On each end of a pendulum's pivot shaft a gap has to be kept between a drive lever and the main bearing. From the shaft's middle, the lever's outer face is at 101.5 mm and the bearing's inner ring begins at 120 mm. The shaft is 60.02 mm there, and the lever's bore is 65 mm, with a keyway 8 mm wide that runs out through the outer face and reaches 35.8 mm from the axis. The bearing's inner ring is 82 mm across; its seal and outer ring must not be touched. All these parts turn together through 68°. Allow 5 kN end load while the bearing is pressed home. Six pieces a year.

This is a plain ring, 18.5 mm long, turned from C45 hollow bar. Both faces have to be parallel, or the bearing's inner ring would be pressed on askew.

The bore is 60.2 mm, so the ring slips over the journal by hand and only the bearing needs a press. The outside is 75 mm. That is enough to reach past the lever's 65 mm bore, and it stays 3.5 mm inside the rim of the bearing's inner ring, clear of the seal.

Chamfers of 1 mm on all edges leave a contact from 65 to 73 mm on the lever, 840 mm² without the keyway. The pressing force of 5 kN gives 6 MPa there.

The part in CadQuery (millimetres):

```python
"""Pivot spacer. z = 0 is the end on the lever, 101.5 from the shaft's middle; z runs out to the bearing."""

import cadquery as cq

LEAD_IN = 1
PIVOT_BEARING = (60, 110, 34)
PIVOT_BEARING_AT = 120
SPACER_RING_D = 75
ARM_BEARING, ARM_BEARING_AT, SUPPORT_WASHER = (65, 100, 18), 60, (85, 3.5)  # the arm turns freely on the shaft, on two 6013-2RS
LEVER_T = 20

LEVER_AT = ARM_BEARING_AT + ARM_BEARING[2] + SUPPORT_WASHER[1]
SPACER_RING_BORE, SPACER_RING_L = PIVOT_BEARING[0] + 0.2, PIVOT_BEARING_AT - LEVER_AT - LEVER_T


def make_pivot_spacer():
    return (
        cq.Workplane("XY")
        .circle(SPACER_RING_D / 2)
        .circle(SPACER_RING_BORE / 2)
        .extrude(SPACER_RING_L)
        .edges("%CIRCLE")
        .chamfer(LEAD_IN)
    )


result = make_pivot_spacer()
```
